The bay that houses a robot's 15 W computer breathes through three plain holes in its left side. Cover them with a neat oval trim that lets air pass but keeps fingers and pens out.

Datum: the middle hole's centre on the wall's outer face. The holes are 14 mm across, in a level row 26 mm apart, and run straight in, square to the robot's length. The wall is 3 mm ABS and leans in by 2° going up. From 6 mm ahead of the datum forward it is straight; behind that it curves inward on a 159 mm radius.

The plain wall reaches 34 mm below the datum and 23 mm above. Stay within 17 mm of the wall, the robot's full width. It gets wiped with disinfectant. 200 a year.

Half of this wall is straight and half curved, so the back has to follow both. Powder printing in PA12 does that without a tool. Paint then matches the pad to the cover.

It is a 134 × 42 mm oval, which leaves room on the wall above and below. It is about 5 mm thick, with 0.1 mm behind for glue and its outer edges rounded at 3 mm so that nothing catches.

Three spigots of 13.6 mm enter the wall's holes by 2.5 mm. They place the pad while the glue sets. They point the way the holes run, also where the wall curves.

Each spigot has seven holes of 2.6 mm, too small for a pen. Together they leave 21 × 5.3 = 111 mm² open.

CAD program (CadQuery, mm):

```python
"""Left pad.

The origin lies on the floor midway between the robot's drive wheels. The robot faces -y, +x is its left and z points up. The middle hole's centre on the wall's outer face is at (211.7, 66, 297).
"""

import math
import cadquery as cq

CORE_X, CORE_Y = 53, 60  # the corner centres
DRAFT = 2
DECK_Z = 263
DECK_R = 160
DECK_TOP_Z = 325
PAD_Y, PAD_Z, PAD_L, PAD_W, PAD_T, VENT_PITCH, VENT_D = 66, 297, 134, 42, 5, 26, 14


def slope(degrees):
    return math.tan(math.radians(degrees))


VENTS = [PAD_Y + k * VENT_PITCH for k in (-1, 0, 1)]


def plan(radius):
    return cq.Sketch().rect(2 * (CORE_X + radius), 2 * (CORE_Y + radius)).vertices().fillet(radius)


def dome(radius, hem_z, top_z):
    """The solid inside a drafted cover of the base's plan."""
    return (
        cq.Workplane("XY", origin=(0, 0, hem_z))
        .placeSketch(plan(radius))
        .extrude(top_z - hem_z, taper=DRAFT)
    )


back = CORE_X + DECK_R - 30
pad = (
    cq.Workplane("YZ", origin=(back, PAD_Y, PAD_Z))
    .slot2D(PAD_L, PAD_W)
    .extrude(40)
    .intersect(dome(DECK_R + PAD_T, DECK_Z, DECK_TOP_Z))
)
# the rim of the outer face
pad = (
    pad.edges()
    .filter(lambda edge: edge.BoundingBox().xmin > back + 1 and edge.BoundingBox().ylen > 1)
    .fillet(3)
)
pad = pad.cut(dome(DECK_R + 0.1, DECK_Z, DECK_TOP_Z))

for y in VENTS:
    skin = CORE_X + math.sqrt((DECK_R - (PAD_Z - DECK_Z) * slope(DRAFT)) ** 2 - max(y - CORE_Y, 0) ** 2)
    vent = (skin, y, PAD_Z)
    spigot = cq.Workplane("YZ", origin=vent).circle(VENT_D / 2 - 0.2).extrude(2.5, both=True)  # spigot in the deck's wall
    holes = (
        cq.Workplane("YZ", origin=vent)
        .circle(2.6 / 2)
        .polarArray(3.8, 90, 360, 6)
        .circle(2.6 / 2)
        .extrude(10, both=True)
    )
    pad = pad.union(spigot).cut(holes)

result = pad
```
